The rear shield of a servo motor carries the sliding bearing, angle sensor and connectors. Datum: centre of its joint with the housing, z toward the drive end, y up.

- Housing: 116 mm square, bore 105, M5 at (±53, ±29), 3 mm dowel at (-19, -54) standing out 4.
- Bearing 47 x 14, z 6 to 20, free to slide; 130 N wave spring at z 4 to 6.
- Resolver: 52.4 mm across, front face at z 0, turned for setting; clamps with M3 on a 63 mm circle at 75, 195 and 315 degrees, seated at z -12.
- Earth screw M4 at (-42, 2), z -12.
- Connectors at x ±30, z -16, seated at y 58.8: pilot 16.8, M3 on a 19.8 square.
- Snap-in sockets for a 3.3 mm wall: 17.4 x 7.4 at radius 39, 255 degrees; 8.4 x 5.4 at radius 41, 345 degrees.
- Cover at z -31: M4 at (±46, ±46), pilot 101.6 entering 2 mm.
- IP64; 5,000 a year.

One A380 die casting holds everything, so bearing and resolver share a part. A separate resolver bracket would add a joint between them.

A 3.3 mm web divides it, as the snap-in sockets require. Toward the motor stands the bearing hub, 55 mm across, which leaves 4 mm round the seat. The seat is bored to 47.02 mm so that the outer ring slides, and its floor at z 4 backs the spring. Behind the web, a 60 mm boss takes the resolver in a turned pocket with 0.03 mm of play: close enough to centre it, free enough to turn.

The rear room has side walls of about 3.5 mm at the mouth and 5 mm at the web, which thicken at the corners and under the connectors, where the screws need thread. The top is cast high and milled flat at y 58.8 for the connector seals. Two 17 mm holes pass the leads.

The spigot is turned with a groove for an O-ring. The heads of the M5 screws sink into pockets 7.5 mm deep, clear of the cover.

The model, in build123d:

```python
"""Rear shield.

A station (HOUSING_AT, REAR_AT, REAR_BEARING_AT, PLUG_AT) is a place along the shaft, measured from the motor's front flange face.
The piece's own z = 0, at the joint with the housing, lies at station REAR_AT.
"""

from functools import cache
from math import cos, radians, sin, tan
from build123d import *

FRAME = 116
BEVEL = 12.5
EDGE_R = 1.5
FRONT_L = 20
HOUSING_L = 215
REAR_L = 31
HOUSING_AT = -FRONT_L
REAR_AT = HOUSING_AT - HOUSING_L
PITCH = {3: 0.5, 4: 0.7, 5: 0.8, 8: 1.25}
CLEARANCE = {3: 3.4, 4: 4.5, 5: 5.5}
DRILL_POINT = 140
LEAD_IN = 0.5
TIE = 5
TIE_FAR = 53
TIE_NEAR = 29
REAR_TIES = [(x * TIE_FAR, y * TIE_NEAR) for x, y in ((1, 1), (-1, 1), (-1, -1), (1, -1))]
REAR_POCKET_W = 11.5
REAR_POCKET_H = 7.5
DOWEL_D = 3
DOWEL_L = 10
DOWEL_IN = 6
DOWEL_PLAY = 0.1
DOWEL_ROOM = DOWEL_L - DOWEL_IN + 1
DOWEL_AT = (-19, -54)
STOCK = 0.3
OUTER_DRAFT, INNER_DRAFT = 1.2, 3
CAST_R, FLOOR_R, SEAT_R = 1, 0.7, 0.6
TIE_CORE_D = 4.2
TIE_CORE_DRAFT = 1.2
SEAM = 0.6
REAR_REGISTER = 105
SPIGOT_L, SPIGOT_WALL, SPIGOT_PLAY = 8, 4, 0.03
GROOVE_W = 2.7
GROOVE_DEPTH = 1.55
GROOVE_AT = 4
REAR_BEARING, REAR_BEARING_AT = (20, 47, 14), -215  # 6204, which slides
BEARING_PLAY = 0.02
WAVE_ROOM = 2
REAR_WALL, REAR_WEB, REAR_HUB_D, REAR_HUB_L, SPRING_FLOOR_BORE = 4, 3, 55, 21, 36
TIE_BOSS, COVER_BOSS, PLUG_RIB_W, PLUG_RIB_H, ROOM_R = 8, 4.2, 5.7, 9.5, 1.8
TIE_BOSS_STEPS = (19, 24, 33, 40.5)  # heights at which a screw's boss leaves the wall, stands full, and falls back
COVER_CORE_D, COVER_CORE_L = 2.5, 10
CORNER_CORE_AT, CORNER_CORE_D, CORNER_CORE_L = ((45, 50.5), (50.8, 44.8)), 4, 15.5
RIB_CORE_AT, RIB_CORE_L = (44.2, 52.2), 9
CORNER_CORES = [(x * across, y * up) for across, up in CORNER_CORE_AT for x in (1, -1) for y in (1, -1)]
RESOLVER_BOSS_D, RESOLVER_BOSS_H, POST_D, SPOT_FACE = 60, 12, 8, 9
CLAMP_CIRCLE = 63
CLAMP_ANGLES = (75, 195, 315)
CLAMP_SCREW = 3
CLAMP_THREAD = 7.5
EARTH_AT = (-42, 2)
EARTH_SCREW = 4
EARTH_THREAD = 8
PLUG_SIZES = {"Phase": (3, 5, 5), "Sensor": (2, 3, 3), "Resolver": (6, 2, 3)}  # poles, pitch and thickness
WEB_SOCKETS = {"Phase": (39, 255), "Sensor": (41, 345)}  # radius and angle of those that snap into the web
SOCKET_WALL = 1.2
SOCKET_PLAY = 0.1
RESOLVER_D = 52.4
RESOLVER_PLAY = 0.03
SPACER_L = REAR_BEARING_AT - REAR_BEARING[2] - REAR_AT
COVER_SCREW = 4
COVER_SCREW_AT = 46
COVER_THREAD = 11
COVER_SCREWS = [(x * COVER_SCREW_AT, y * COVER_SCREW_AT) for x, y in ((1, 1), (-1, 1), (-1, -1), (1, -1))]
PLUG_AT, PLUG_Y, PAD_H, PAD_STOCK = -251, 30, 0.8, 0.9
PAD_TOP = FRAME / 2 + PAD_H
PLUG_SCREW_SQUARE = 19.8
PLUG_SCREW = 3
PLUG_THREAD = 7
LEAD_HOLE = 17
LEAD_HOLE_DEPTH = 12.5


def lean(depth, angle=INNER_DRAFT):
    """How far a drafted wall moves over that depth."""
    return abs(depth) * tan(radians(angle))


def polar(radius, angle):
    return radius * cos(radians(angle)), radius * sin(radians(angle))


def half_section(points, corner=0):
    """A profile of (radius, z) points, to be revolved about z."""
    with BuildSketch(Plane.XZ) as section:
        with BuildLine():
            if corner:
                FilletPolyline(*points, radius=corner, close=True)
            else:
                Polyline(*points, close=True)
        make_face()
    return section.sketch


def frame_outline(width, bevel, top_stock=0.0, corner=EDGE_R):
    """The square with four bevelled corners."""
    half, flat = width / 2, width / 2 - bevel
    with BuildSketch() as outline:
        Polygon((half, flat), (flat - top_stock, half + top_stock), (top_stock - flat, half + top_stock), (-half, flat),
                (-half, -flat), (-flat, -half), (flat, -half), (half, -flat), align=None)
        if corner:
            fillet(outline.vertices(), corner)
    return outline.sketch


def screw_pockets(places, width):
    """Round-ended notches for screw heads, each open to the nearest side."""
    with BuildSketch() as pockets:
        for x, y in places:
            turn = (0 if x > 0 else 180) if abs(x) > abs(y) else (90 if y > 0 else 270)
            with Locations(Location((x, y), turn)):
                SlotCenterPoint((width / 2, 0), (0, 0), width)
    return pockets.sketch


def tap_drill(size):
    return round(size - PITCH[size], 1)


def drill_depth(size, thread):
    return thread + 3 * PITCH[size]


def blind_hole(d, depth, thread=None):
    """What a drill, and a tap after it, take out below z = 0."""
    core = d if thread is None else tap_drill(d)
    steps = [] if thread is None else [(d / 2, -thread), (core / 2, -thread)]
    tip = core / 2 / tan(radians(DRILL_POINT / 2))
    with BuildPart() as hole:
        revolve(half_section([(0, 0), (d / 2, 0), *steps, (core / 2, -depth), (0, -depth - tip)]), Axis.Z)
    return hole.part


def tapped_hole(size, thread):
    return blind_hole(size, drill_depth(size, thread), thread)


def from_behind(z):
    """A work plane at that z which faces the cover, with x and y as in the piece."""
    return lambda places: [Location((x, y, z), (180, 0, 0)) for x, y in places]


def spigot_cut(register, face, way):
    """What the lathe takes off round a spigot: its shoulder, its fit, the O-ring groove and the lead-in."""
    r, far = (register - SPIGOT_PLAY) / 2, FRAME
    floor = register / 2 - GROOVE_DEPTH
    points = [(far, 0), (r, 0), (r, GROOVE_AT - GROOVE_W / 2), (floor, GROOVE_AT - GROOVE_W / 2), (floor, GROOVE_AT + GROOVE_W / 2),
              (r, GROOVE_AT + GROOVE_W / 2), (r, SPIGOT_L - LEAD_IN), (r - LEAD_IN, SPIGOT_L), (r - SPIGOT_WALL - 2, SPIGOT_L),
              (r - SPIGOT_WALL - 2, SPIGOT_L + 1), (far, SPIGOT_L + 1)]
    return half_section([(x, face + way * z) for x, z in points])


def seat_cut(d, mouth, floor):
    """A bored seat with its lead-in."""
    way = 1 if mouth > floor else -1
    return half_section([(0, floor), (d / 2, floor), (d / 2, mouth - way * LEAD_IN), (d / 2 + 2 * LEAD_IN, mouth + way * LEAD_IN), (0, mouth + way * LEAD_IN)])


def drafted_pin(d, length, corner=0, angle=INNER_DRAFT):
    """A core pin or boss that stands on z = 0 and narrows to d at its tip."""
    with BuildPart() as pin:
        Cone(d / 2 + lean(length, angle), d / 2, length, align=(Align.CENTER, Align.CENTER, Align.MIN))
        if corner:
            fillet(pin.edges().filter_by(GeomType.CIRCLE).sort_by(Axis.Z)[-1], corner)
    return pin.part


CLAMPS = [polar(CLAMP_CIRCLE / 2, angle) for angle in CLAMP_ANGLES]
PLUG_SCREWS = [(side * PLUG_Y + x * PLUG_SCREW_SQUARE / 2, PLUG_AT + z * PLUG_SCREW_SQUARE / 2)
               for side in (-1, 1) for x, z in ((1, 1), (-1, 1), (-1, -1), (1, -1))]  # across, and station


@cache
def room_outline():
    """The mouth of the rear shield's room: thick corners, bosses and ribs take the screws."""
    wall, tie, corner, rib = FRAME / 2 - REAR_WALL, TIE_FAR - TIE_BOSS, COVER_SCREW_AT - COVER_BOSS, FRAME / 2 - PLUG_RIB_H
    inner, outer = PLUG_Y - PLUG_SCREW_SQUARE / 2, PLUG_Y + PLUG_SCREW_SQUARE / 2
    side = [*zip((wall, tie, tie, wall - REAR_WALL / 2), TIE_BOSS_STEPS), (corner, corner + LEAD_IN)]
    lower = [(corner, -wall), *[(x, -y) for x, y in reversed(side)]]
    upper = [*side, (corner - 1, rib - 1), (outer - PLUG_RIB_W / 2, rib + 1), (outer - PLUG_RIB_W / 2, wall),
             (inner + PLUG_RIB_W / 2, wall), (inner + PLUG_RIB_W / 2, rib), (inner - PLUG_RIB_W / 2, rib), (inner - PLUG_RIB_W / 2, wall)]
    with BuildSketch() as room:
        with BuildLine():
            FilletPolyline(*lower, *upper, *[(-x, y) for x, y in reversed(lower + upper)], radius=ROOM_R, close=True)
        make_face()
    return room.sketch


def room_core(depth, draft):
    """The steel that forms that room, from z = 0 to its floor."""
    with BuildPart() as core:
        with BuildSketch():
            add(room_outline())
        with BuildSketch(Plane.XY.offset(depth)):
            add(room_outline())
            offset(amount=-lean(depth, draft))
        loft(ruled=True)
        fillet(core.edges().group_by(Axis.Z)[-1], FLOOR_R)
    return core.part


def socket_outline(name, more=0.0):
    """A socket's body, with its poles along x."""
    poles, pitch, thickness = PLUG_SIZES[name]
    with BuildSketch() as outline:
        RectangleRounded(poles * pitch + 2 * (SOCKET_WALL + more), thickness + 2 * (SOCKET_WALL + more), SOCKET_WALL + more)
    return outline.sketch


def rear_pockets():
    with BuildPart() as pockets:
        with BuildSketch(Plane.XY.offset(-REAR_L - STOCK)):
            add(screw_pockets(REAR_TIES, REAR_POCKET_W))
        extrude(amount=REAR_POCKET_H + STOCK, taper=INNER_DRAFT)
        fillet(pockets.edges().group_by(Axis.Z)[-1], SEAT_R)
    return pockets.part


@cache
def rear_casting():
    """The rear shield as it leaves the die, which parts at the face toward the housing."""
    back, boss_end, spigot_end = -REAR_L - STOCK, -RESOLVER_BOSS_H - STOCK, SPIGOT_L + STOCK
    spigot, room = REAR_REGISTER / 2 + STOCK, REAR_REGISTER / 2 - SPIGOT_WALL - 1
    hub, seat, boss, pocket = REAR_HUB_D / 2, REAR_BEARING[1] / 2 - STOCK, RESOLVER_BOSS_D / 2, RESOLVER_D / 2 - STOCK
    spring_floor = SPACER_L - WAVE_ROOM + STOCK
    with BuildPart() as casting:
        with BuildSketch(Plane.XY.offset(STOCK)):
            add(frame_outline(FRAME, BEVEL, top_stock=PAD_H + PAD_STOCK))
        extrude(amount=back - STOCK, taper=1)
        chamfer(casting.edges().group_by(Axis.Z)[0], SEAM + STOCK)
        with Locations((0, 0, back)):
            add(room_core(-REAR_WEB - back, 2), mode=Mode.SUBTRACT)
        # Spigot, bearing hub and resolver boss
        revolve(half_section([(room - CAST_R, -1), (room - CAST_R, STOCK), (room, STOCK + CAST_R), (room + lean(SPIGOT_L), spigot_end), (spigot, spigot_end),
                              (spigot + lean(SPIGOT_L, 2), STOCK + CAST_R), (spigot + CAST_R, STOCK), (spigot + CAST_R, -1)]), Axis.Z)
        revolve(half_section([(0, REAR_HUB_L), (hub, REAR_HUB_L), (hub + lean(REAR_HUB_L, 2), STOCK), (boss + 3, STOCK), (boss + 3, -REAR_WEB),
                              (boss + lean(boss_end + REAR_WEB), -REAR_WEB), (boss, boss_end), (0, boss_end)], CAST_R), Axis.Z)
        # Posts for the clamps, the earth screw and the dowel
        with Locations(*from_behind(-1)([*CLAMPS, EARTH_AT])):
            add(drafted_pin(POST_D, -boss_end - 1))
        fillet(casting.edges(Select.NEW).filter_by_position(Axis.Z, -REAR_WEB, -REAR_WEB).sort_by_distance((*EARTH_AT, -REAR_WEB))[0], FLOOR_R)
        with Locations(*from_behind(-1)([DOWEL_AT])):
            add(drafted_pin(2 * DOWEL_D, DOWEL_IN + 1, CAST_R))
        with Locations((0, 0, boss_end)):
            add(drafted_pin(2 * (pocket - lean(RESOLVER_BOSS_H, 2)), RESOLVER_BOSS_H, CAST_R, 2), mode=Mode.SUBTRACT)
        with Locations(*from_behind(REAR_HUB_L)([(0, 0)])):
            add(drafted_pin(2 * (seat - lean(REAR_HUB_L - spring_floor, 1.5)), REAR_HUB_L - spring_floor, CAST_R, 1.5), mode=Mode.SUBTRACT)
        with Locations((0, 0, -1)):
            add(drafted_pin(SPRING_FLOOR_BORE, spring_floor + 2), mode=Mode.SUBTRACT)
        with Locations(*from_behind(STOCK)(CORNER_CORES)):
            add(drafted_pin(CORNER_CORE_D, CORNER_CORE_L, CAST_R), mode=Mode.SUBTRACT)
        add(rear_pockets(), mode=Mode.SUBTRACT)
        # Windows for the sockets
        for name, (radius, angle) in WEB_SOCKETS.items():
            with BuildSketch(Plane.XY.offset(STOCK)):
                with Locations(Location(polar(radius, angle), angle + 90)):
                    add(socket_outline(name, SOCKET_PLAY))
            extrude(amount=-REAR_WEB - STOCK, taper=-OUTER_DRAFT, mode=Mode.SUBTRACT)
        with Locations((0, 0, back)), Locations(*COVER_SCREWS):
            add(drafted_pin(COVER_CORE_D, COVER_CORE_L, angle=2), mode=Mode.SUBTRACT)
        with Locations((0, RIB_CORE_AT[1], back)), GridLocations(2 * RIB_CORE_AT[0], 0, 2, 1):
            add(drafted_pin(COVER_CORE_D, RIB_CORE_L, FLOOR_R, 2), mode=Mode.SUBTRACT)
        with Locations((0, 0, REAR_POCKET_H - REAR_L)), Locations(*REAR_TIES):
            add(drafted_pin(TIE_CORE_D, REAR_L - REAR_POCKET_H + STOCK, angle=TIE_CORE_DRAFT), mode=Mode.SUBTRACT)
    return casting.part


top = Plane((0, PAD_TOP, 0), x_dir=(1, 0, 0), z_dir=(0, 1, 0))
with BuildPart() as shield:
    add(rear_casting())
    revolve(spigot_cut(REAR_REGISTER, 0, 1), Axis.Z, mode=Mode.SUBTRACT)
    revolve(seat_cut(REAR_BEARING[1] + BEARING_PLAY, REAR_HUB_L, SPACER_L - WAVE_ROOM), Axis.Z, mode=Mode.SUBTRACT)
    revolve(seat_cut(RESOLVER_D + RESOLVER_PLAY, -RESOLVER_BOSS_H, 0), Axis.Z, mode=Mode.SUBTRACT)
    # Faces for the gasket, the clamps and the earth lug, and the connectors
    split(bisect_by=Plane.XY.offset(-REAR_L), keep=Keep.TOP)
    with BuildSketch(Plane.XY.offset(-RESOLVER_BOSS_H)):
        with Locations(*CLAMPS, EARTH_AT):
            Circle(SPOT_FACE / 2)
    extrude(amount=-STOCK, mode=Mode.SUBTRACT)
    split(bisect_by=top, keep=Keep.BOTTOM)
    with Locations(*REAR_TIES):
        Hole(CLEARANCE[TIE] / 2)
    with Locations(*from_behind(-REAR_L)(COVER_SCREWS)):
        add(tapped_hole(COVER_SCREW, COVER_THREAD), mode=Mode.SUBTRACT)
    with Locations(*from_behind(-RESOLVER_BOSS_H)(CLAMPS)):
        add(tapped_hole(CLAMP_SCREW, CLAMP_THREAD), mode=Mode.SUBTRACT)
    with Locations(*from_behind(-RESOLVER_BOSS_H)([EARTH_AT])):
        add(tapped_hole(EARTH_SCREW, EARTH_THREAD), mode=Mode.SUBTRACT)
    with Locations(DOWEL_AT):
        add(blind_hole(DOWEL_D + DOWEL_PLAY, DOWEL_ROOM), mode=Mode.SUBTRACT)
    with Locations(top), Locations(*[(x, REAR_AT - station) for x, station in PLUG_SCREWS]):
        add(tapped_hole(PLUG_SCREW, PLUG_THREAD), mode=Mode.SUBTRACT)
    with Locations(top), Locations((-PLUG_Y, REAR_AT - PLUG_AT), (PLUG_Y, REAR_AT - PLUG_AT)):
        Hole(LEAD_HOLE / 2, LEAD_HOLE_DEPTH)

result = shield.part
```
